Please design the tube that joins the shoulder and elbow castings of a robot arm. Distances are along the tube from the shoulder's axis.

The castings have sockets 96 mm in bore and 35 mm deep. One mouth is at 131 mm, facing the elbow, and the other at 324 mm, facing back. Each socket has eight countersunk holes for radial M6 screws, 20 mm from its mouth. Inside the sockets the way is 88 mm wide, and a harness 14 mm across runs through.

Two plastic carriers for the arm's cover will be made to fit round the tube at 140 and 312 mm, each set by a 4 mm peg on the same side, at an angle midway between two of the screws. The cover's bore is 148 mm, 15 mm off the tube's axis, away from the pegs.

The worst load is a bending moment of 841 N m. The arm works in rain. 100 a year.

A bending moment is best carried by a large, thin-walled round, so the tube nearly fills its sockets: 95.9 mm spigots, 100 mm between them and a 78 mm bore. It is turned from 6061-T6, 263 mm long, and epoxy coated between the spigots. These are masked and stay bare, as they have only 0.05 mm a side in the sockets, which the bond needs. The peg holes are masked too: they are 4.1 mm wide, which leaves the pegs no more.

The ends are bonded in. Over 35 mm of depth, 841 N m load the epoxy to M / (π r² L) = 841,000 / (π × 48² × 35) = 3.3 MPa. Eight M6 screws at each end set the angle and back up the bond. Their threads need wall, and the spigot has 9 mm.

At the spigot the bending stress is 841,000 / 48,700 = 17 MPa before the holes are counted, far below the alloy's yield.

The peg holes are blind, 2.5 mm deep, so no water gets in by them. The M6 holes go through to the bore, so their screws go in with threadlocker, which also seals the threads.

The part in build123d (millimetres):

```python
"""Upper arm tube. z runs toward the elbow from the tube's end in the shoulder's socket, 96 mm from the shoulder's axis."""

import math
from dataclasses import dataclass
from build123d import *

UPPER_ARM = 440
WRIST_BACK = 158
BOND = 0.1
PEG_D = 4
PEG_DEPTH = 2.5
UPPER_RINGS = (140, 312)


@dataclass(frozen=True)
class Size:
    gear: int  # size of the strain wave reducer
    ratio: int
    radius: float  # housing, outside
    length: float
    gear_d: float
    gear_end: float
    foot: float  # motor housing's flange
    gear_pcd: float
    gear_m: int
    roller_r: float  # crossed-roller race
    flex_r: float
    out_pcd: float
    out_m: int
    spoke_m: int
    count: int  # screws in the output's circle, and places round its spigot
    spigot: float
    socket: float  # depth of the socket that takes the spigot
    stator_d: float
    stack: float
    rotor_d: float
    rotor_bore: float
    barrel_r: float
    plate_m: int
    brake_d: float
    brake_h: float
    lead_r: float  # where the three phase leads pass the bearing plate
    lead_d: float
    lead_hole: float
    dish: float  # radius of the cap's flat

    shoulder = property(lambda j: j.gear_end + j.foot)
    stator_z = property(lambda j: j.shoulder + 4)
    barrel_end = property(lambda j: j.stator_z + j.stack + 4)
    plate_end = property(lambda j: j.barrel_end + 8)
    brake_end = property(lambda j: j.plate_end + j.brake_h)
    board_z = property(lambda j: j.brake_end + ENCODER_H)
    cap_z = property(lambda j: j.board_z + BOARD_T + BOARD_ROOM)
    front_bearing = property(lambda j: j.gear_end - 4)
    rear_bearing = property(lambda j: j.barrel_end - 2)
    shaft_end = property(lambda j: j.brake_end + 5.5)
    post = property(lambda j: j.brake_h - BRAKE_EAR + HEAD_Z)
    plate_pcd = property(lambda j: j.stator_d / 2 + j.barrel_r)
    register_r = property(lambda j: j.radius - 8)
    wire_r = property(lambda j: (j.barrel_r + j.radius - CAST_WALL) / 2 + 0.5)  # between motor and housing
    cap_pcd = property(lambda j: 2 * j.radius - 8.5)
    face = property(lambda j: GEAR_FRONT - FLANGE_GAP - j.socket - FLANGE_LAND)  # the output flange's outer face


LARGE = Size(40, 160, 94, 168, 170, 56, 8, 158, 6, 72, 51, 122, 8, 6, 12, 140, 20, 115, 34, 72, 56, 67, 4, 76, 21, 45, 4.3, 11, 40)
MEDIUM = Size(32, 160, 79, 131, 142, 42, 6, 132, 5, 59, 41, 100, 6, 5, 10, 115, 16, 94, 26, 60, 48, 56, 4, 70, 14, 41, 3.2, 8.5, 40)
SMALL = Size(25, 120, 62, 134, 110, 36, 5, 102, 4, 45.5, 32, 77, 5, 4, 8, 90, 14, 76, 26, 50, 40, 45, 3, 62, 16, 34, 2.4, 6.5, 35)
GEAR_FRONT, FLANGE_LAND, FLANGE_GAP = 9, 9, 1  # output ring's face; flange inside the housing; gap between two links
HEAD_Z = 9
ENCODER_H = 14
BOARD_T = 2
BRAKE_EAR = 3
BOARD_ROOM = 24
CAST_WALL = 6
SPIGOT_FIT = 0.1


@dataclass(frozen=True)
class Socket:
    d: float
    depth: float
    m: int
    count: int
    edge: float  # from the mouth to its screws
    wall: float
    clocked: bool = False  # one screw is left out, so that the link goes on in one position only

    outer = property(lambda s: s.d / 2 + s.wall)


def output_socket(j):
    return Socket(j.spigot, j.socket, j.spoke_m, j.count, j.socket - 1.25 * j.spoke_m, 8 if j is LARGE else 6, True)


UPPER_SOCKET = Socket(96, 35, 6, 8, 20, 7)
UPPER_TUBE_N, UPPER_TUBE_OD, UPPER_TUBE_ID = 186, 100, 78
SHOULDER_N, ELBOW_N, WRIST_BRANCH = 117, 111, 76  # housing fronts; wrist branch face from its axis
WRIST_FRONT = WRIST_BACK - WRIST_BRANCH - FLANGE_GAP
HOUSINGS = {"Base": (LARGE, output_socket(LARGE), 84, SHOULDER_N - FLANGE_GAP), "Shoulder": (LARGE, UPPER_SOCKET, UPPER_TUBE_N - SHOULDER_N, 131),
            "Elbow": (MEDIUM, UPPER_SOCKET, UPPER_TUBE_N - ELBOW_N, 116), "Wrist": (SMALL, output_socket(SMALL), WRIST_FRONT, WRIST_BRANCH)}  # size, socket, branch z, branch face
DOWN = (Align.CENTER, Align.CENTER, Align.MAX)


def sin(degrees):
    return math.sin(math.radians(degrees))


def cos(degrees):
    return math.cos(math.radians(degrees))


def outline(points, plane=Plane.XY):
    """A closed sketch through points; a third number breaks that corner, by a chamfer or, if negative, a radius."""
    points = [p for k, p in enumerate(points) if p[:2] != points[k - 1][:2]]
    if sum(a[0] * b[1] - b[0] * a[1] for a, b in zip(points, points[1:] + points[:1])) < 0:
        points = points[::-1]
    with BuildSketch(plane) as sketch:
        Polygon(*(p[:2] for p in points), align=None)
        for x, y, size in (p for p in points if len(p) > 2 and p[2]):
            corner = sketch.vertices().sort_by_distance((x, y, 0))[0]
            chamfer(corner, size) if size > 0 else fillet(corner, -size)
    return sketch.sketch


def section(points):
    """Half of a round piece's section, as (radius, z)."""
    return outline(points, Plane.XZ)


def spot(point, out=(0, 0, 1)):
    """A place on a face: its z points out of the material."""
    return Plane(point, z_dir=out).location


def spokes(radius, count, z, start=None):
    """Places round a cylinder; the first is half a pitch from x."""
    start = 180 / count if start is None else start
    return [spot((radius * cos(a), radius * sin(a), z), (cos(a), sin(a), 0)) for a in (start + 360 * k / count for k in range(count))]


def drill(places, d, depth):
    with Locations(*places):
        Cylinder(d / 2, depth, align=DOWN, mode=Mode.SUBTRACT)


def socket_spokes(socket, radius):
    return spokes(radius, socket.count, -socket.edge)[socket.clocked:]


UPPER_TUBE_X = (HOUSINGS["Shoulder"][3] - UPPER_SOCKET.depth, UPPER_ARM - HOUSINGS["Elbow"][3] + UPPER_SOCKET.depth)
span = UPPER_TUBE_X
outside = UPPER_TUBE_OD
bore = UPPER_TUBE_ID
near = UPPER_SOCKET
far = UPPER_SOCKET
rings = UPPER_RINGS

length, r = span[1] - span[0], (near.d - SPIGOT_FIT) / 2
z0, z1 = near.depth + 0.5, length - far.depth - 0.5
with BuildPart() as tube:
    revolve(section([(bore / 2, 0), (r, 0, 0.6), (r, z0), (outside / 2, z0), (outside / 2, z1), (r, z1), (r, length, 0.6), (bore / 2, length)]), Axis.Z)
    for socket, mouth in ((near, Pos(0, 0, near.depth)), (far, Pos(0, 0, length - far.depth) * Rot(0, 180, 0))):
        drill([mouth * at for at in socket_spokes(socket, r)], socket.m, r - bore / 2 + 1)
    drill([spot((-outside / 2, 0, x - span[0]), (-1, 0, 0)) for x in rings], PEG_D + BOND, PEG_DEPTH)

result = tube.part
```
